- Clamps the inner ring of a pivot bearing endwise on its pin. One is needed at each end of four pins, so 320 a year.
- Datum: the outer face of the bearing.
- Inner ring: 40 mm bore, 52 mm outside. The outer ring lies flush with it and the seal 1 mm deeper; both stand still and must not be touched.
- The pin's end lies 0.5 mm inside the datum and has an M16 thread.
- The housing round it has a 72 mm recess, 9.5 mm deep from the datum. The washer turns with the pin.
- The recess should be covered against dirt, and no screw head may stand out where hoses and sleeves pass.

The washer has to press on a ring 52 mm across and cover a recess 72 mm across without touching what lies between. A step solves this: 50 mm across and 3 mm high, it bears on the inner ring alone and holds the wider part 3 mm off the outer ring. That part is 70 mm across, which leaves a 1 mm running gap in the recess.

Because the pin ends 0.5 mm short, the screw's force goes into the ring and not into the pin's end.

The total thickness is 12 mm. An M16 countersunk head gets a seat 33.6 mm across, about 8 mm deep, so 4 mm of steel remains under it and the head does not stand out. The hole is 17.5 mm.

C45 bar is turned, countersunk and parted off; the step is then turned in soft jaws. Zinc plating protects it.

CAD program (build123d, mm):

```python
"""Pivot washer."""

from build123d import *

LEAD = 0.8
PIVOT_T = 12
PIVOT_WASHER = 70
CLEARANCE = {4: 4.5, 5: 5.5, 6: 6.6, 8: 9, 10: 11, 12: 13.5, 16: 17.5}
SUNK_HEAD = {5: (11.2, 3), 6: (13.44, 4), 10: (22.4, 6), 16: (33.6, 10)}
DOWN = (Align.CENTER, Align.CENTER, Align.MAX)


def outline(points, radius=0, plane=Plane.XY):
    with BuildSketch(plane) as sketch:
        with BuildLine():
            Polyline(*points, close=True)
        make_face()
        if radius:
            fillet(sketch.vertices(), radius)
    return sketch.sketch


def half_section(points, lead=LEAD):
    """The (radius, z) outline of a round piece, with its square outer corners chamfered."""
    sense = sum(a[0] * b[1] - a[1] * b[0] for a, b in zip(points, points[1:] + points[:1]))
    corners = []
    for a, b, c in zip(points[-1:] + points, points, points[1:] + points[:1]):
        into, out = Vector(*b) - Vector(*a), Vector(*c) - Vector(*b)
        cut = min(lead, into.length / 2.5, out.length / 2.5)
        if cut > 0.25 and b[0] > 0 and into.cross(out).Z * sense > 0 and abs(into.dot(out)) < 1e-9:
            corners += [Vector(*b) - into.normalized() * cut, Vector(*b) + out.normalized() * cut]
        else:
            corners.append(Vector(*b))
    return outline(corners, plane=Plane.XZ)


def stepped(outside, inside=(), lead=LEAD):
    """The half section of a stepped shaft or sleeve from rows of (diameter, from z, to z), each list rising."""
    bore = inside or [(0, outside[0][1], outside[-1][2])]
    points = [(d / 2, z) for d, *span in outside for z in span] + [(d / 2, z) for d, *span in bore for z in span][::-1]
    return half_section([p for p, q in zip(points, points[1:] + points[:1]) if p != q], lead)


def holes(places, d, depth):
    with Locations(*places):
        Cylinder(d / 2, depth, align=DOWN, mode=Mode.SUBTRACT)


def countersinks(places, d, mouth):
    with Locations(*places):
        Cone(d / 2, mouth / 2, (mouth - d) / 2, align=DOWN, mode=Mode.SUBTRACT)


rows = [(50, 0, 3), (PIVOT_WASHER, 3, PIVOT_T)]
d = 16

with BuildPart() as part:
    revolve(stepped(rows, lead=0.5), Axis.Z)
    top = [Pos(0, 0, rows[-1][2])]
    holes(top, CLEARANCE[d], rows[-1][2])
    countersinks(top, CLEARANCE[d], SUNK_HEAD[d][0])

result = part.part
```
